- Fills the sole of an instrumented shoe between a stiff plate below and a stitched rim above, 16 mm apart.
- Datum: the point under the ankle; x to the rear, y sideways.
- Outline of the sole: round two circles, radius 58 at x = -163 and radius 45 at x = 37.
- Inside lie two load cells, 25 mm across, at x = -112 and 42, and a circuit board 50 x 30 mm at x = -45, with leads between them. The foot's plate presses on the cells.
- Eight hexagonal posts, 5 mm across flats, run through at (63, ±25), (25, ±36.5), (-15, ±39) and (-55, ±42).
- One 4 mm lead enters from the outer side at x = 39.
- The toe bends ahead of x = -140. Puddles.
- Yearly need: 40, for left and right feet.

This layer has to fill, seal and bend, while the cells carry the foot. Closed-cell EVA foam does all three and takes up no water. I cut it from 16 mm sheet, the height between plate and rim, so nothing has to be moulded.

One through pocket, 186 x 40 mm with 14 mm corners, holds both cells, the board and their leads. It leaves 3.5 mm beyond each cell and 25 to 35 mm of foam along the sides, to glue and to keep water out. The eight post holes are 6.5 mm, clear of the hexagons' 5.8 mm corners.

The lead gets an 8 mm slot out to one side, filled with sealant once it is laid. As everything is cut right through, the piece can be turned over for the other foot.

The part in FreeCAD (millimetres):

```python
"""Midsole. The lead's slot is filled with sealant. Turned over, it serves the other foot."""

import math
import FreeCAD as App
import Part
from FreeCAD import Vector


def pairs(*points):
    """Each point and its mirror image across the x axis."""
    return [(x, way * y) for x, y in points for way in (1, -1)]


SOLE = [(-163, 0, 58), (37, 0, 45)]                     # toe and heel circles
MIDSOLE_T = 16
SOLE_ROOM = (-128, 58, -20, 20, 14)
FOOT_LEAD_X, FOOT_LEAD_D = 39, 4
WELT_SCREWS, WELT_POST_HOLE = pairs((63, 25), (25, 36.5), (-15, 39), (-55, 42)), 6.5  # they tie the welt to the sole plate


def egg(first, second, z):
    """A face round two circles (x, y, radius) on the x axis."""
    (a, _, r), (b, _, s) = first, second
    lean = (r - s) / (b - a)
    rise = math.sqrt(1 - lean**2)
    p = [Vector(a + r * lean, way * r * rise, z) for way in (1, -1)]
    q = [Vector(b + s * lean, way * s * rise, z) for way in (1, -1)]
    return Part.Face(Part.Wire([
        Part.Arc(p[0], Vector(a - r, 0, z), p[1]).toShape(),
        Part.LineSegment(p[1], q[1]).toShape(),
        Part.Arc(q[1], Vector(b + s, 0, z), q[0]).toShape(),
        Part.LineSegment(q[0], p[0]).toShape(),
    ]))


def block(x0, x1, y0, y1, r=0):
    """A block as thick as the midsole, its upright edges rounded by r."""
    box = Part.makeBox(x1 - x0, y1 - y0, MIDSOLE_T, Vector(x0, y0, -MIDSOLE_T / 2))
    if r:
        box = box.makeFillet(r, [e for e in box.Edges if e.BoundBox.ZLength > MIDSOLE_T / 2])
    return box


midsole = egg(*SOLE, -MIDSOLE_T / 2).extrude(Vector(0, 0, MIDSOLE_T))
midsole = midsole.cut(block(*SOLE_ROOM))
midsole = midsole.cut(block(FOOT_LEAD_X - FOOT_LEAD_D, FOOT_LEAD_X + FOOT_LEAD_D, 0, 60))
for x, y in WELT_SCREWS:
    midsole = midsole.cut(Part.makeCylinder(WELT_POST_HOLE / 2, MIDSOLE_T, Vector(x, y, -MIDSOLE_T / 2)))

result = midsole
Part.show(result)
```
